A robot joint is driven from one side and steadied by a ball bearing on the other. This piece carries that bearing, and a cable plug passes through it. All heights are from the actuator's flat back.

- Plate on the actuator: 3 to 3.2 thick, bored 22, with a recess 26.4 across and 1.5 deep facing the actuator.
- Bearing: 20 x 27 x 4, inner ring from height 4 to 8, clear of the plate. It may be changed in service.
- Plug: a round collar of 16.3 diameter lies between heights 4 and 8 and must be steadied sideways, so that the cable doesn't bend the socket.
- Radial load on the bearing: up to 500 N, when the arm is swung sideways at the base's peak torque.
- Quantity: 1,200 a year.

Between a 16.3 collar and a 20 bearing bore there is little room for a wall. I bore the axle 16.4, which guides the collar with 0.05 all round and leaves 1.8 of wall. It is turned from pre-hardened 42CrMo4, so the thin seat survives bearings being pulled off and pressed on. Both seats are cut in one chucking and run true to each other.

A flange 26 across and 1.5 thick fills the plate's recess. Once the plate is screwed down, the actuator's back shuts it in, and the axle can't work out. Next to it, 22.03 diameter is a press fit in the plate.

A shoulder at height 4 holds the inner ring clear of the plate. The bearing's seat is 20.005, a light press. 500 N at the bearing's middle, 3 mm beyond the thinner plate, bends the tube with 1.5 N m, under 4 MPa, so strength doesn't set the wall.

The model, in CadQuery:

```python
"""Idler axle."""

import cadquery as cq

LEAD_IN = 0.4
RING_PRESS = 0.01
PLUG_HOLE = 16.4
IDLER_BEARING, AXLE_FLANGE, AXLE_FLANGE_T, AXLE_PILOT, AXLE_SHOULDER = (20, 27, 4), 26, 1.5, 22, 4  # 6704


def turned(outline):
    """Revolves (diameter, z) points about z."""
    half = cq.Workplane("XZ").polyline([(d / 2, z) for d, z in outline]).close()
    return half.revolve(360, (0, 0), (0, 1))


def axle_outline():
    bore, c = IDLER_BEARING[0] + RING_PRESS / 2, LEAD_IN
    end = AXLE_SHOULDER + IDLER_BEARING[2]
    return [(PLUG_HOLE, 0), (AXLE_FLANGE, 0), (AXLE_FLANGE, AXLE_FLANGE_T), (AXLE_PILOT + 0.03, AXLE_FLANGE_T), (AXLE_PILOT + 0.03, AXLE_SHOULDER - 0.3), (AXLE_PILOT - 0.57, AXLE_SHOULDER),
            (bore, AXLE_SHOULDER), (bore, end - c), (bore - 2 * c, end), (PLUG_HOLE + 2 * c, end), (PLUG_HOLE, end - c)]


result = turned(axle_outline())
```
